A fixed plastic stopper divides the round chamber of an air actuator into two rooms. Design the seal that runs round the stopper and closes all four gaps at once: to the chamber's bore, to the turning hub and to both end floors.

From the shaft axis, the hub's surface is at 3.5 mm and the bore at 10.7. From the rear floor, the front floor is at 14.5. Where bore and floors meet, the corner radius is 1.5 mm. The chamber is split 8.5 mm from the rear floor. There a lead-in, 0.4 mm long in each half, widens the bore to a radius of 10.81 mm.

The stopper has a groove all round, at least 1.6 mm wide. Its bottoms lie at radii 4.7 and 9.5, and at 1.2 and 13.3 mm from the rear floor. From 1.5 mm off the rear floor forward, the two long bottoms draw together by 0.6 degrees each. The side walls of these two runs spread by as much, to a width of about 1.85 mm near the front.

The pressure difference is up to 0.7 MPa, from either side. The hub is polished steel, with a nitrile ring of the same diameter over the last 1.25 mm at each end. It is greased, and turns 190 degrees back and forth. Oil mist is present. 4,000 a year.

One closed frame avoids joints at the corners, where separate strips would leak. It is pressed in nitrile rubber, which stands the oil and grease and stretches over the stopper into its groove.

The frame is 7.6 by 14.9 mm outside and 1.2 mm thick. It stands 0.2 mm past the hub, the bore and both floors, so 1.4 mm of rubber is squeezed to 1.2, about 14 %. The groove is at least 0.4 mm wider than the frame and gives the squeezed rubber somewhere to go.

The outer edges are rounded to 0.5 mm, which leaves a flat only 0.2 mm wide. Squeezed by 0.2 mm, it spreads to a sealing band of up to 1 mm, pressed hardest in the middle. Rounded edges press less than square ones would, which keeps drag on the hub low. The two corners at the bore have a 1.7 mm radius to press into the chamber's 1.5 mm corners.

The window narrows toward the front like the groove's bottom, so the squeeze stays about the same along the whole length, except at the chamber's joint. There the lead-in leaves only 0.09 mm of squeeze at the bore, about 6 %. The frame still presses, but this is its weakest spot.

The part in build123d (millimetres):

```python
"""Stopper seal. A frame that seals on the bore, the hub and both floors; drawn unsqueezed. Its window follows the groove's draft.

Z runs forward along the shaft's axis, with the chamber's rear floor at -8.5; Y runs from the axis out to the bore.
"""

from math import radians, tan
from build123d import *

DRAFT = 0.6
CHAMBER_D, CHAMBER_REAR_Z, CHAMBER_FRONT_Z = 21.4, -8.5, 6
CHAMBER_L = CHAMBER_FRONT_Z - CHAMBER_REAR_Z
CHAMBER_MID_Z = (CHAMBER_FRONT_Z + CHAMBER_REAR_Z) / 2
CHAMBER_CORNER = 1.5
LIP_SQUEEZE = 0.2
HUB_D = 7
STOPPER_PARTING_Z = CHAMBER_REAR_Z + CHAMBER_CORNER
GROOVE_DEPTH = 1.2
FRAME_T = 1.2
FRAME_LIP_R = 0.5


def lean(length, angle=DRAFT):
    return length * tan(radians(angle))


def outline(points, plane=Plane.XZ):
    return plane * Face(Wire.make_polygon(points))


def lip_outline(root, way):
    """A seal's unsqueezed outline through the axis, from the radius root to the bore, above (1) or below (-1)."""
    tip = CHAMBER_D / 2 + LIP_SQUEEZE
    with BuildSketch(Plane.YZ) as lip:
        with Locations((way * (root + tip) / 2, CHAMBER_MID_Z)):
            Rectangle(tip - root, CHAMBER_L + 2 * LIP_SQUEEZE)
        fillet([v for v in lip.vertices() if abs(v.X) > CHAMBER_D / 2], CHAMBER_CORNER + LIP_SQUEEZE)
    return lip.sketch


frame = lip_outline(HUB_D / 2 - LIP_SQUEEZE, 1)
low, high = HUB_D / 2 + GROOVE_DEPTH, CHAMBER_D / 2 - GROOVE_DEPTH
rear_z, front_z = CHAMBER_REAR_Z + GROOVE_DEPTH, CHAMBER_FRONT_Z - GROOVE_DEPTH
taper = lean(front_z - STOPPER_PARTING_Z)
with BuildPart() as seal:
    extrude(frame, FRAME_T / 2, both=True)
    fillet([e for e in seal.edges() if abs(e.center().X) > FRAME_LIP_R], FRAME_LIP_R)
    extrude(outline([(low, rear_z), (high, rear_z), (high - taper, front_z), (low + taper, front_z)], Plane.YZ),
            FRAME_T, both=True, mode=Mode.SUBTRACT)

result = seal.part
```
